Floor of a 290 g toy crash car; everything is mounted on it. Datum: ground under the front axle's middle; x across, y back, z up, in mm.
- Crash: a tongue bears over 20 mm of width at y -47, z 10 to 14, with 700 N. Its return spring, 5 across, ends at y -37.4, z 13.8.
- Trigger slide: rests at z 32.5 on (±10.5, -21) and (±11.5, 142); moves 4 back.
- Steering: 2.6 king pins at (±27.5, 0), knuckles from z 16.3; cover at z 25.8, screws at (±24, -7.2), (±13, 42.5); tie bar at z 17.7; gear pins at (0, 20) and (0, 34); trim pivot at (0, -5), its lever's 2.4 peg swings 1.1 each way through the floor at (0, -13); centring spring's coil, 10.5 inside, round (0, 20) from z 12.1.
- Front tyres: 42 across, x ±31 to ±46.5, steered 22 degrees each way.
- Gearbox: z 19.5, screws at (12.5, 91), (±29.5, 123.2), (±29.5, 133.8).
- Body screws: (±23.5, -43, 30), (±27.5, 34.5, 52), (±41.4, 93.5, 42).
- Door pins, 2 across: (±41.2, 23.2, 36.5).
- Pack 17 x 42.6, 14.2 high, at (32.9, 64.8); its strap at z 26.6, screws at (32.9, 39.8), (32.9, 89.8).
- Board 62 x 30 at (-11, 71.5, 19.2), screws at x -38.5 and 16.5, y 60 and 83. Below it, openings in the floor for the switch lever, 4 x 3 with 4 of travel, at (3, 72.5) and the charging jack, 6.4 square, at (15.5, 72.5).
- Sills and rear bumper: screws at (±38.3, 33.3), (±41.3, 100.7), z 17; (±26, 153.5), z 14.5.
- Roof press 50 N. 100,000 a year.

The crash load decides the floor. It enters at the front edge, so the floor lies level with the tongue's foot and takes the load nearly in line: 700 / (20 × 1.5) = 23 MPa in 1.5 mm of ABS. A rim up to z 14.5 and two long 1.6 mm ribs stiffen it. The ribs run from the crash edge to the rear axle, and the tie bar slides on them, which saves separate rails.

At 100,000 a year, one injection moulding with all its bosses is cheaper than a plate with added brackets. The body's joints lie as high as z 52. Their towers are therefore hollow, 7.4 mm outside and 5 mm inside near the top, so that short screws go up from below and no thick core sinks.

A bulkhead behind each front wheel carries the eye for the door pin. A trough holds the trigger spring, and low walls keep the pack from sliding in a crash. They reach only half-way to the middle of its round cells, so a strap, screwed to two bosses, keeps it from riding up over them.

The model, in build123d:

```python
"""Chassis."""

import math
from build123d import *

WALL = 1.5
DRAFT = 1
RIB_T, RIB_DRAFT = 1, 0.5
SCREW_D, SCREW_PILOT, SCREW_CLEAR, SCREW_DEEP, BOSS_D = 2.2, 1.7, 2.5, 5.8, 4.6  # tapping screw ST2.2
PIN_SEAT = 1.6
HINGE_D = 2
WHEELBASE = 128.5
TYRE_D = 42
AXLE_Z = TYRE_D / 2
SILL_AT = 45.4
SILL_YAW = 2.5
SILL_SCREWS = (33, 100.4)
SILL_REACH = -8.5
SILL_TAB_Z = 17
TAIL_SCREW = (26, 153.5)
DOOR_HINGE = (41.2, 23.2)
DOOR_EYE_D, DOOR_EYE_TOP, DOOR_EYE_FOOT = 4.1, 36.5, [(27.9, 9.5), (25.4, 32.4), (20.5, 35.3)]  # y, z: its underside keeps clear of the tyre
SLIDE_Z, STROKE = (32.5, 34.5), 4
SLIDE_POSTS = [(10.5, -21), (11.5, 142)]
POST_D = 4.4
TONGUE_Y = -51
SPRING_Y = -51.4
WASHER_D = 7
TROUGH_Z = 19.5
SPRING_D = 5
SPRING_FITTED = 14
FLOOR_Z, RIM_Z = (9.5, 11), 14.5
CHASSIS = [(29, TONGUE_Y + STROKE - 0.13, 3), (36, -36, 4), (36, -28.6, 1.5), (20.4, -22.4, 2), (30.6, 0, 4), (20.4, 22.4, 2), (33, 28, 3), (43.2, 28, 0.6), (46, 104, 2), (32.5, 105, 2), (32.5, 147, 2)]
NOSE_SCREW, SCREEN_SCREW, PILLAR_SCREW = (23.5, -43, 30), (27.5, 34.5, 52), (41.4, 93.5, 42)  # x, y, z of the joint face
BULKHEAD, BULKHEAD_Z = [(29.4, 31.6), (33.6, 29.1), (42.9, 29.1)], 35  # behind each front wheel: carries the door's eye and backs the sill
TOWER_D, TOWER_BORE, TOWER_TOP, PILOT_MOST = 7.4, 5, 2, 7.4
MEMBER_X, MEMBER_T, BUTTRESS_T, CROSS_Z = 15, 1.6, 2.2, 16.1
CRASH_RIB = [(12.4, -46.3), (19.2, -23)]
MEMBER = [(7, -46.3), SLIDE_POSTS[0], (MEMBER_X, -12), (MEMBER_X, 20), SCREEN_SCREW[:2], (22.8, 42), (22.8, 88), (31.4, 105.5), (31.4, 134)]  # from the crash stop to the rear axle
BUTTRESS, BUTTRESS_SIDE = [(30, 134), (14.2, 160.5)], [(133, 10.5), (146, 10.5), (146, 13), (156.6, 13), (159.4, 30.3), (155, 30.3), (137, 18.5), (133, 18.5)]  # backs the rear bumper
MODULE = 0.5
PINION_TEETH = 10
FIRST_TEETH = (24, 10)
SECTOR_TEETH = 46


def centres(pinion, wheel):
    return MODULE * (pinion + wheel) / 2


BOX_SCREWS = [(12.5, 91), *((x, WHEELBASE + y) for x in (29.5, -29.5) for y in (5.3, -5.3))]
KINGPIN_X = 27.5
KINGPIN_D = 2.6
KNUCKLE_H = 9.4
PIVOT_PLAY = 0.12
TIE_Z = (17.7, 19.8)
SECTOR_Y = 20
SECTOR_Z = 14.9
STEER_GEAR_Z, STEER_PIN_Z = 14, 11.9
STEER_GEAR_Y = SECTOR_Y + centres(FIRST_TEETH[1], SECTOR_TEETH)
STEER_MOTOR_Y = STEER_GEAR_Y + centres(PINION_TEETH, FIRST_TEETH[0])
COVER_Z = (25.8, 27.8)
COVER_SCREW = (24, -7.2)
CAP_SCREW_X = 13
TRIM_Y = -5
TRIM_TAB = 8
TRIM_ARM_Z = 12.1
TRIM_RANGE = 8
CENTRING_PEG = 2.4
SECTOR_POST, CENTRING_ARBOR, CENTRING_SEAT = 4.9, 9.7, 12.4  # the centring spring's coil sits round a ring about the sector's post; the coil is wide, so that its torque grows little toward full lock
BOARD_AT = (-11, 71.5, 19.2)
BOARD_SCREWS = [(x, y) for y in (-11.5, 11.5) for x in (-27.5, 27.5)]
SWITCH_AT = (14, 1)
SWITCH_LEVER = (4, 3, 3)
SWITCH_TRAVEL = 4
JACK_AT = (26.5, 1)
JACK_SIZE = (6.4, 6.4, 9)
CELL_D, CELL_L, PACK_AT = 14.2, 17, (32.9, 64.8)  # three NiMH cells 1/3 AA
PACK_L = 3 * CELL_D
STRAP_SCREW = PACK_L / 2 + 3.7
PAD_T = 1.4


def flipped(points):
    return [(-p[0], *p[1:]) for p in points]


def both(half):
    """A run or outline that goes on to the right side."""
    return flipped([p for p in half[::-1] if p[0]]) + list(half)


def sides(*points):
    return [q for p in points for q in (p, (-p[0], *p[1:]))]


def pair(shape):
    return [shape, shape.mirror(Plane.YZ)]


def box_points(x0, x1, y0, y1, r=0):
    return [(x0, y0, r), (x1, y0, r), (x1, y1, r), (x0, y1, r)]


def centred(spot, x, y, r=0):
    return box_points(spot[0] - x / 2, spot[0] + x / 2, spot[1] - y / 2, spot[1] + y / 2, r)


def turned(points, angle, about=(0, 0)):
    c, s = math.cos(math.radians(angle)), math.sin(math.radians(angle))
    return [(about[0] + p[0] * c - p[1] * s, about[1] + p[0] * s + p[1] * c, *p[2:]) for p in points]


def stroke(run, width):
    """The outline of a band along a run of points."""
    ways = [(Vector(*b[:2]) - Vector(*a[:2])).normalized() for a, b in zip(run, run[1:])]
    mitres = [(a + b).cross(Vector(0, 0, width / 2 / (1 + a.dot(b)))) for a, b in zip(ways[:1] + ways, ways + ways[-1:])]
    return [(p[0] + way * m.X, p[1] + way * m.Y) for way in (1, -1) for p, m in zip(run[::way], mitres[::way])]


def corners(points, by):
    """Each corner of the outline grown by so much: place, radius, and the ways in and out."""
    spots = [Vector(p[0], p[1]) for p in points]
    hand = math.copysign(1, sum(a.cross(b).Z for a, b in zip(spots, spots[1:] + spots[:1])))
    for k, p in enumerate(points):
        into, out = (spots[k] - spots[k - 1]).normalized(), (spots[(k + 1) % len(spots)] - spots[k]).normalized()
        radius = p[2] if len(p) > 2 else 0
        yield (spots[k] + (into + out).cross(Vector(0, 0, hand)) * (by / (1 + into.dot(out))),
               radius and max(radius + by * math.copysign(1, hand * into.cross(out).Z), 0.2), into, out)


def outline(points, by=0.0):
    """A closed wire through corners (x, y) or (x, y, radius), or through runs of points."""
    if isinstance(points[0], list):
        spots = [c[0] for c in corners([p for run in points for p in run[:-1]], by)]
        spots, edges = spots + spots[:1], []
        for run in points:
            edges.append(Edge.make_spline(spots[:len(run)]) if len(run) > 2 else Edge.make_line(*spots[:2]))
            spots = spots[len(run) - 1:]
        return Wire(edges)
    ends = []
    for spot, radius, into, out in corners(points, by):
        half = math.radians(into.get_angle(out)) / 2
        ends.append((spot - into * radius * math.tan(half), spot + (out - into).normalized() * radius * (1 / math.cos(half) - 1), spot + out * radius * math.tan(half)) if radius else (spot,))
    edges = []
    for here, there in zip(ends, ends[1:] + ends[:1]):
        edges += [Edge.make_three_point_arc(*here)] if len(here) > 1 else []
        edges.append(Edge.make_line(here[-1], there[0]))
    return Wire(edges)


def taper(height, draft=DRAFT):
    return abs(height) * math.tan(math.radians(draft))


def slab(points, root, tip, by=0.0, draft=DRAFT, at=Plane.XY):
    """An outline extruded from its root, narrowing toward its tip."""
    if not draft:
        return Solid.extrude(at.offset(root) * Face(outline(points, by)), at.z_dir * (tip - root))
    return Solid.make_loft([at.offset(root) * outline(points, by), at.offset(tip) * outline(points, by - taper(tip - root, draft))], ruled=True)


def post(spot, d, root, tip, draft=DRAFT, at=Plane.XY):
    """A round boss or core pin, d across at its tip."""
    base = Plane(at.from_local_coords((spot[0], spot[1], root)), at.x_dir, at.z_dir * math.copysign(1, tip - root))
    return Solid.make_cone(d / 2 + taper(tip - root, draft), d / 2, abs(tip - root), base) if draft else Solid.make_cylinder(d / 2, abs(tip - root), base)


def pin(spot, d, root, tip, at=Plane.XY):
    return post(spot, d, root, tip, 0, at)


def pilot(spot, mouth, way, deep=SCREW_DEEP, at=Plane.XY):
    """The hole for a tapping screw, with its lead-in."""
    base = Plane(at.from_local_coords((spot[0], spot[1], mouth)), at.x_dir, at.z_dir * way)
    return spun([(0, 0), (SCREW_D / 2 + 0.1, 0), (SCREW_PILOT / 2 + taper(deep, 0.3), 0.4), (SCREW_PILOT / 2 - taper(deep, 0.3), deep), (0, deep)], base)


def spun(points, at=Plane.XY):
    """A half section (r, z) turned about z."""
    return at * Solid.revolve(Plane.XZ * Face(outline(points)), 360, Axis.Z)


def across(points, x0=-60, x1=60):
    """A side view (y, z) drawn out across the car."""
    return slab(points, x0, x1, draft=0, at=Plane.YZ)


def common(first, *others):
    for other in others:
        first = Part(first.intersect(other).solids())
    return first


SILL_SPOTS = sides(*[(*turned([(SILL_REACH, y)], -SILL_YAW, (SILL_AT, 0))[0], SILL_TAB_Z) for y in SILL_SCREWS])
COVER_SPOTS = sides((*COVER_SCREW, COVER_Z[0]), (CAP_SCREW_X, STEER_MOTOR_Y, COVER_Z[0]))
BOARD_SPOTS = [(BOARD_AT[0] + x, BOARD_AT[1] + y, BOARD_AT[2]) for x, y in BOARD_SCREWS]
STRAP_Z = FLOOR_Z[1] + CELL_D + PAD_T
STRAP_SPOTS = [(PACK_AT[0], PACK_AT[1] + way * STRAP_SCREW, STRAP_Z) for way in (1, -1)]
BOX_SPOTS = [(x, y, AXLE_Z - WALL) for x, y in BOX_SCREWS]
BODY_SPOTS = sides(NOSE_SCREW, SCREEN_SCREW, PILLAR_SCREW)
POST_SPOTS = [(x, y, SLIDE_Z[1] + 0.2) for x, y in sides(*SLIDE_POSTS)]
PACK_INSIDE, PACK_OUTSIDE, PACK_ENDS = PACK_AT[0] - CELL_L / 2 - 0.9, PACK_AT[0] + CELL_L / 2 + 0.3, (PACK_AT[1] - PACK_L / 2 - 0.6, PACK_AT[1] + PACK_L / 2 + 0.6)
PACK_WALLS = [[(43.1, PACK_ENDS[0]), *((PACK_INSIDE, y) for y in PACK_ENDS), (44.7, PACK_ENDS[1])],  # they run into the chassis's rim
              *([(PACK_OUTSIDE, y), (x, y)] for x, y in ((43.4, PACK_AT[1] - CELL_D), (44.4, PACK_AT[1] + CELL_D)))]


def on_board(spot, z=0.0):
    return BOARD_AT[0] + spot[0], BOARD_AT[1] + spot[1], BOARD_AT[2] + z


def door_eye():
    """The lower bearing of a door's pin, on a gusset from the bulkhead."""
    x, y = DOOR_HINGE
    back = BULKHEAD[-1][1]
    with BuildPart() as eye:
        add(post(DOOR_HINGE, DOOR_EYE_D, FLOOR_Z[0], DOOR_EYE_TOP, RIB_DRAFT))
        add(slab(box_points(x - 1, x + 1, y, back), FLOOR_Z[0], BULKHEAD_Z, 0.1, RIB_DRAFT))
        add(across([*DOOR_EYE_FOOT, (DOOR_EYE_FOOT[-1][0], 40), (back + 1, 40), (back + 1, FLOOR_Z[0])]), mode=Mode.INTERSECT)
        add(Pos(x, y, DOOR_EYE_TOP) * Rot(180, 0, 0) * bore(HINGE_D + PIVOT_PLAY, 8), mode=Mode.SUBTRACT)
    return eye.part


def bore(d, length):
    """A through bore with a lead-in at z = 0."""
    return spun([(0, 0), (d / 2 + 0.2, 0), (d / 2, 0.3), (d / 2, length), (0, length)])


under_z, floor = FLOOR_Z
spring_end, trough = SPRING_Y + SPRING_FITTED, SPRING_D / 2 + 0.2
with BuildPart() as chassis:
    add(slab(both(CHASSIS), under_z, RIM_Z))
    add(slab(both(CHASSIS), RIM_Z + 0.1, floor, -WALL), mode=Mode.SUBTRACT)
    add(slab(box_points(-TAIL_SCREW[0] - 4, TAIL_SCREW[0] + 4, CHASSIS[-1][1] - 1, TAIL_SCREW[1] + 3, 0.5), under_z, RIM_Z))  # shelf for the rear bumper
    add(slab(box_points(-TAIL_SCREW[0] - 2.7, TAIL_SCREW[0] + 2.7, CHASSIS[-1][1], TAIL_SCREW[1] + 9), under_z, RIM_Z - WALL), mode=Mode.SUBTRACT)
    add([pin(spot, SCREW_CLEAR, under_z, RIM_Z) for spot in sides(TAIL_SCREW)], mode=Mode.SUBTRACT)
    add(slab(box_points(-trough - 1.3, trough + 1.3, CHASSIS[0][1] + 0.5, spring_end + WALL), floor, TROUGH_Z, 0.1))
    add(slab(box_points(-trough - 0.1, trough + 0.1, TONGUE_Y, spring_end + 0.05), TROUGH_Z, floor, 0.05), mode=Mode.SUBTRACT)
    add([slab(stroke(run, 1.2), floor, RIM_Z) for run in PACK_WALLS])
    add(pair(slab(stroke(MEMBER, MEMBER_T), floor, TIE_Z[0] - 0.05)))  # the tie bar lies on them
    add(pair(slab(stroke(CRASH_RIB, MEMBER_T), floor, RIM_Z)))
    add(pair(slab(stroke(BULKHEAD, MEMBER_T), floor, BULKHEAD_Z, 0.1, RIB_DRAFT)))
    add(pair(door_eye()))
    add(slab(stroke([STRAP_SPOTS[1], SCREEN_SCREW], 2.6), floor, STRAP_Z - 0.5, draft=RIB_DRAFT))
    add([slab(stroke(run, MEMBER_T), floor, CROSS_Z) for run in ([(23.4, STRAP_SPOTS[0][1]), STRAP_SPOTS[0], PILLAR_SCREW], flipped([(25.5, PILLAR_SCREW[1]), PILLAR_SCREW]))])
    for run in ([(MEMBER_X, 0), (KINGPIN_X, 0)], [(MEMBER_X, 16), (KINGPIN_X, 0)]):
        add(pair(slab(stroke(run, MEMBER_T), floor, CROSS_Z)))
    add(pair(common(slab(stroke(BUTTRESS, BUTTRESS_T), floor, SLIDE_Z[0], 0.1, RIB_DRAFT), across(BUTTRESS_SIDE))))
    for spot in sides((KINGPIN_X, 0)):
        add(post(spot, KINGPIN_D + 2.4, floor, AXLE_Z - KNUCKLE_H / 2 - 0.05))
        add(post(spot, KINGPIN_D + PIVOT_PLAY, under_z, AXLE_Z - KNUCKLE_H / 2, 0.5), mode=Mode.SUBTRACT)
    add(post((0, SECTOR_Y), CENTRING_ARBOR, floor, SECTOR_Z - 0.3))
    add(post((0, SECTOR_Y), CENTRING_ARBOR - 2 * RIB_T, SECTOR_Z, floor), mode=Mode.SUBTRACT)
    add([slab(centred((0, SECTOR_Y), *size), floor, TRIM_ARM_Z) for size in ((CENTRING_SEAT, RIB_T), (RIB_T, CENTRING_SEAT))])  # the centring spring's coil lies on them
    for y, d, top in ((SECTOR_Y, SECTOR_POST, SECTOR_Z - 0.05), (STEER_GEAR_Y, 3.8, STEER_GEAR_Z - 0.05)):
        add(post((0, y), d, floor, top))
        add(pin((0, y), PIN_SEAT, STEER_PIN_Z, top), mode=Mode.SUBTRACT)
    for spot in BODY_SPOTS:  # towers; the body's screws go in from below
        add(post(spot, TOWER_D, under_z, spot[2] + 1, 0.7))
        add([post(spot, TOWER_BORE, under_z, spot[2] - TOWER_TOP, 0.7), pin(spot, SCREW_CLEAR, under_z, spot[2]), post(spot, BOSS_D + 0.2, spot[2] + 1, spot[2], 10)], mode=Mode.SUBTRACT)
    for spot in POST_SPOTS:  # the slide lies on their shoulders
        add([post(spot, WASHER_D - 0.6, floor, SLIDE_Z[0] - 0.02), post(spot, POST_D, SLIDE_Z[0] - 1, spot[2])])
        add([post(spot, 3.8, under_z, spot[2] - SCREW_DEEP), pilot(spot, spot[2], -1, SCREW_DEEP + 0.1)], mode=Mode.SUBTRACT)
    for spot in SILL_SPOTS + COVER_SPOTS + BOARD_SPOTS + STRAP_SPOTS + BOX_SPOTS:
        add(post(spot, BOSS_D, floor, spot[2]))
        add(pilot(spot, spot[2], -1, min(spot[2] - floor + 0.2, PILOT_MOST)), mode=Mode.SUBTRACT)
    add([post(spot, SCREW_CLEAR, under_z, spot[2] - PILOT_MOST + 0.1) for spot in COVER_SPOTS + STRAP_SPOTS], mode=Mode.SUBTRACT)  # tall bosses are cored from below
    add(pin((0, TRIM_Y), SCREW_CLEAR, under_z, floor), mode=Mode.SUBTRACT)
    add(slab(centred((0, TRIM_Y - TRIM_TAB), CENTRING_PEG + 2 * TRIM_TAB * math.sin(math.radians(TRIM_RANGE)) + 0.1, CENTRING_PEG + 0.6, 0.8), under_z, floor, draft=0), mode=Mode.SUBTRACT)
    add(slab(centred(on_board(SWITCH_AT), SWITCH_LEVER[0] + SWITCH_TRAVEL + 1, SWITCH_LEVER[1] + 1, 0.5), under_z, floor, draft=0), mode=Mode.SUBTRACT)
    add(slab(centred(on_board(JACK_AT), JACK_SIZE[0] + 0.8, JACK_SIZE[1] + 0.8, 0.4), under_z, floor, draft=0), mode=Mode.SUBTRACT)

result = chassis.part
```
